- Nose of a small motor carriage that slides 59 mm up and down a rod while it winds a cord.
- Datum: gearhead face; z to the nose, x up, y toward the arm's middle.
- Adapter ring: Ø32, front face at z = 6.5, spigot Ø20 to z = 8. M3 screws at radius 13, at −75°, 15° and −165° from x toward y, into threads in the gearhead's face.
- Winding spindle on the axis: Ø12 to z = 12, then Ø4 to z = 27. The Ø0.8 cord has to be threaded through the spindle in place, along x at z = 17. It winds up on both sides of that hole at once, so at the top of the travel its two ends leave along x at z = 12.8 and 21.2. A key must reach the spindle's tip.
- Bearing cup Ø11, from z = 21.5 to 27.5.
- Guide rod Ø6 along x at y = 11.7, z = 13.6, with two plain bushes, 8 outside and 10 long. At the bottom of the travel the rod bends toward −z from x = −13, by 2.3 at x = −20.
- Motor reaction 0.3 N m about z.
- Dry room; 5 a year.

A round nose with an upright boss beside it and a cord passage across both suits powder printing, and PA12 carries these loads easily.

The reaction torque tries to tip the carriage on its rod. I put the bushes at x = 10 to 20 and −11 to −1, 21 mm between centres, so each sees 300 / 21 = 14 N from it. The cord adds to that. Its two ends pull with 300 / 4.8 = 63 N each, and at the top of the travel they leave the spindle 8.4 mm apart along z. That makes 525 N mm about y, or 25 N at each bush, square to the first force. Together it is 29 N, or 0.5 MPa in the bush, which is still little. Both sit in one 8 mm bore, reamed in a single pass so that they line up. Below the lower bush the bore is widened by 2.7 mm toward the gearhead, which clears the rod's bend.

The cord gets a slot 6.4 × 11 mm right through. A 1.2 mm slit in the side admits a wire that guides the cord into the spindle's hole. The cup rests on a shoulder at z = 27.5, and a 6.5 mm hole in the tip lets the key in. The three screws seat on a 5 mm flange, at the bottom of scallops in the nose.

The part in build123d (millimetres):

```python
"""Near housing."""

import math
from functools import cache
from build123d import *

BASE = (Align.CENTER, Align.CENTER, Align.MIN)
TOP = (Align.CENTER, Align.CENTER, Align.MAX)
NEAR = -1
LEAD_IN = 0.4
PRINT_PLAY = 0.35  # of seats in printed nylon that aren't drilled or reamed
CLEARANCE = {2: 2.4, 3: 3.4, 4: 4.5, 5: 5.5}  # holes for M2 to M5
GUIDE_AT = (-55, 16)
BUSH_OD = 8
SECTOR_Y = 24
SECTOR_T = 8
CORD_D = 0.8
WINDER_Z, CORD_X, SPLAY, CORD_STATION = 70, -57, 7, 17
GEAR_D = 32
BOLT_CIRCLE = 26
BOLT_START = -75
RING_T = 6.5
RING_SPIGOT = (20, 1.5)
SPINDLE_D = 4
SPINDLE_HUB = (12, 2.5, 12)
CORD_WAY = 11
NOSE_BEARING, NOSE_BEARING_Z, NOSE_CUP = (4, 9, 4), 22.5, (11, 6, 7.6)  # the cup's diameter, length and shoulder bore
NOSE_ROWS = ((16, 0), (15.9, 9), (14.6, 17), (11.3, 25), (5, 33.5))  # radius, distance from the base
NOSE_HOLE, NOSE_FLANGE, SCALLOP_D, SLIT = 6.5, 5, 6, (1.2, 14)
BOSS_R, BOSS_HALF, BOSS_TAIL, BOSS_BLEND = 6, 20, 4, 2
GUIDE_BUSH_ENDS = (BOSS_HALF, 11)
BEND_RELIEF = 2.7


def sin(degrees):
    return math.sin(math.radians(degrees))


def cos(degrees):
    return math.cos(math.radians(degrees))


def polar(radius, angle):
    return radius * cos(angle), radius * sin(angle)


def turned(*corners):
    """The section (radius, z) of a round piece, ready to revolve about Z."""
    with BuildSketch(Plane.XZ, mode=Mode.PRIVATE) as section:
        Polygon(*corners, align=None)
    return section.sketch


CORD_Y = SECTOR_Y + SECTOR_T / 2


def winder_frame(side, height=WINDER_Z):
    """The carriage's frame on the gearhead's face, placed from the arm's elbow axis, as GUIDE_AT and CORD_X are."""
    nose = Vector(-cos(SPLAY), side * sin(SPLAY), 0)
    return Plane(Vector(CORD_X, side * CORD_Y, height) - nose * CORD_STATION, x_dir=(0, 0, 1), z_dir=nose)


def in_winder(at):
    """Where an upright rod passes the near winder: (inboard, station)."""
    spot = winder_frame(NEAR).to_local_coords(Vector(at[0], -at[1], WINDER_Z))
    return spot.Y, spot.Z


def bolt_places():
    return [polar(BOLT_CIRCLE / 2, BOLT_START + turn) for turn in (0, 90, -90, 180)]


def housing_screw_places(side):
    """The arm has a second carriage on its far side, a mirror image but with the same gearmotor, which lies half a turn round there. The fourth hole lies behind the guide boss and stays empty."""
    return [(-side * x, -side * y) for x, y in bolt_places()[:3]]


def guide_mouth(side):
    """The top of a housing's bore for its two guide bushes."""
    inboard, station = in_winder(GUIDE_AT)
    return Pos(BOSS_HALF, -side * inboard, station) * Rot(0, 90, 0)


@cache
def housing_shell():
    """The near housing before its screw holes."""
    guide_y, guide_z = in_winder(GUIDE_AT)
    rows = [(r, RING_T + z) for r, z in NOSE_ROWS]
    tip, seat, bore = rows[-1][1], NOSE_BEARING_Z + (NOSE_BEARING[2] + NOSE_CUP[1]) / 2, (NOSE_CUP[0] + PRINT_PLAY) / 2
    pilot, hub = (RING_SPIGOT[0] + PRINT_PLAY) / 2, SPINDLE_HUB[0] / 2 + 0.6
    upright = Plane((0, guide_y, guide_z), x_dir=(0, 1, 0), z_dir=(1, 0, 0))
    with BuildPart() as housing:
        with BuildSketch(Plane.XZ):
            with BuildLine():
                Spline(*rows, tangents=((0, 1), (-1, 1)))
                Polyline(rows[-1], (0, tip), (0, RING_T), rows[0])
            make_face()
        revolve(axis=Axis.Z)
        fillet(housing.faces().sort_by(Axis.Z)[-1].edges(), 2)
        with BuildSketch(upright):
            with Locations((-1, (BOSS_TAIL - guide_z + BOSS_R) / 2)):
                RectangleRounded(2 * BOSS_R + 2, guide_z - BOSS_TAIL + BOSS_R, BOSS_R - 1)
        extrude(amount=BOSS_HALF, both=True)
        fillet(housing.edges(Select.NEW).filter_by(lambda e: e.center().Z > RING_T + 0.5), BOSS_BLEND)
        ends = housing.edges().group_by(Axis.X)
        fillet(ends[0] + ends[-1], 1.5)
        with Locations((0, 0, RING_T)):
            Cylinder(GEAR_D / 2 + 0.3, RING_T, align=TOP, mode=Mode.SUBTRACT)
        revolve(turned((0, RING_T), (pilot, RING_T), (pilot, RING_T + 2), (hub, RING_T + 2), (hub, SPINDLE_HUB[2] + 0.5), (bore, SPINDLE_HUB[2] + 1.5),
                       (bore, seat), (3.7, seat), (NOSE_HOLE / 2, tip), (0, tip)), Axis.Z, mode=Mode.SUBTRACT)
        with BuildSketch(Plane.YZ):  # way of the cord
            with Locations((0, CORD_STATION)):
                RectangleRounded(SPINDLE_D + 3 * CORD_D, CORD_WAY, 2)
        extrude(amount=BOSS_HALF + 1, both=True, mode=Mode.SUBTRACT)
        with Locations((0, 0, RING_T)):  # slit through which a wire guides the cord into the spindle's hole
            Box(SLIT[0], GEAR_D, SLIT[1], align=(Align.CENTER, Align.MAX, Align.MIN), mode=Mode.SUBTRACT)
        with Locations(guide_mouth(NEAR)):
            CounterSinkHole(BUSH_OD / 2, BUSH_OD / 2 + LEAD_IN, 2 * BOSS_HALF, 90)
        with BuildSketch(upright.offset(-BOSS_HALF)):  # room for the guide rod's bend at the bottom of the travel
            SlotCenterPoint((0, -BEND_RELIEF / 2), (0, -BEND_RELIEF), BUSH_OD + PRINT_PLAY)
        extrude(amount=BOSS_HALF - GUIDE_BUSH_ENDS[1], mode=Mode.SUBTRACT)
    return housing.part


side = NEAR

with BuildPart() as housing:
    add(housing_shell() if side == NEAR else mirror(housing_shell(), Plane.XZ, mode=Mode.PRIVATE))
    with Locations(*[(x, y, RING_T + NOSE_FLANGE) for x, y in housing_screw_places(side)]):
        Cylinder(CLEARANCE[3] / 2, NOSE_FLANGE, align=TOP, mode=Mode.SUBTRACT)
        Cylinder(SCALLOP_D / 2 + 0.2, NOSE_ROWS[-1][1], align=BASE, mode=Mode.SUBTRACT)

result = housing.part
```
